An overhead plug-in switch is worked from the floor with a hookstick or chain. This part is the lever outside its cover. Heights are from the cover's face.
- It turns 60° about an axis square to the cover. Each direction needs its own pull point, with room behind it for the hook.
- The switch takes up to about 10.3 N·m (estimate). The pull must stay under 150 N, and the lever must survive 250 N.
- Its underside sits 2.5 mm up on two spacers for M5 screws, 15 mm either side of the axis. A 4 mm rivet runs on the axis.
- An 8 mm padlock shackle locks it OFF through a fixed 8.5 mm eye. The eye is tilted 52° to the cover, 47.4 mm out square to the screw line, 15 mm aside and 12.2 mm up.
- Stay within 144 mm of the axis and 70 mm of the cover.
- Dry indoor use; 1,500 a year.

Two pull points and a raised hook position suit one strip with an arm each way. It is laser-cut from 3 mm S355, bent with 3 mm inside radii and zinc-plated, so 1,500 a year need no press die.

- **Rings:** 32 mm holes sit 86 mm from the axis. 10.3 N·m / 0.086 m is 120 N with the pull square to the arm. At either end of the throw the arm stands 30° off square to a downward pull: the lever is 86 x cos 30° = 74.5 mm and the pull 138 N, still under the 150 N limit. The strip is 50 mm wide, which leaves 9 mm beside each hole and 5 mm at the tip.
- **Rise:** the arms climb 39 mm at 52°, so a hook can pass behind the rings. The top stands 44.5 mm above the cover.
- **Strength:** a 250 N side pull twists the flat foot: 3 x 250 x 39 / (50 x 3²) = 65 MPa in shear.
- **Padlock:** one arm slopes parallel to the eye, and its 10 mm hole lines up with it at OFF. The other arm has three more 10 mm holes.
- **Foot:** two 5.5 mm holes take the screws and a 4.1 mm hole takes the rivet.

The part in CadQuery (millimetres):

```python
"""Handle. Z = 0 is the foot's underside, 2.5 mm above the cover's face; it turns about the Z axis."""

from math import radians, tan
import cadquery as cq

THICK = 3
M5_CLEAR = 5.5
HANDLE_W, HANDLE_FOOT, HANDLE_RISE, HANDLE_SLOPE, HANDLE_END = 50, 27, 39, 52, 107
RING_AT, RING_D, LOCK_D = 86, 32, 10
LOCK_HOLES = [(0, 15, 19), (180, 15, 19), (180, -15, 14), (180, -15, 31)]  # arm, across it, up it
TIE_R = 15

m, knee = THICK / 2, HANDLE_FOOT + HANDLE_RISE / tan(radians(HANDLE_SLOPE))
miter = m * tan(radians(HANDLE_SLOPE / 2))
half = [
    (HANDLE_FOOT + miter, 0),
    (knee + miter, HANDLE_RISE),
    (HANDLE_END + 1, HANDLE_RISE),
    (HANDLE_END + 1, HANDLE_RISE + THICK),
    (knee - miter, HANDLE_RISE + THICK),
    (HANDLE_FOOT - miter, THICK),
]

outline = (
    cq.Workplane("XY")
    .slot2D(2 * HANDLE_END, 2 * HANDLE_W, 90)
    .pushPoints([(0, RING_AT), (0, -RING_AT)])
    .circle(RING_D / 2)
    .pushPoints([(TIE_R, 0), (-TIE_R, 0)])
    .circle(M5_CLEAR / 2)
    .pushPoints([(0, 0)])
    .circle(2.05)
    .extrude(HANDLE_RISE + 2 * THICK)
)

handle = (
    cq.Workplane("YZ")
    .polyline(half + [(-y, z) for y, z in reversed(half)])
    .close()
    .extrude(HANDLE_W / 2, both=True)
    .intersect(outline)
)

# bends: outside, then inside
handle = handle.faces("<Z or >Z").edges("|X").fillet(2 * THICK)
handle = handle.faces("|Z and (not (<Z or >Z))").edges("|X").fillet(THICK)

for arm, across, up in LOCK_HOLES:
    lock = (
        cq.Workplane("XY")
        .circle(LOCK_D / 2)
        .extrude(THICK, both=True)
        .translate((0, up, 0))
        .rotate((0, 0, 0), (1, 0, 0), HANDLE_SLOPE)
        .translate((across, HANDLE_FOOT, m))
        .rotate((0, 0, 0), (0, 0, 1), arm)
    )
    handle = handle.cut(lock)

result = handle
```
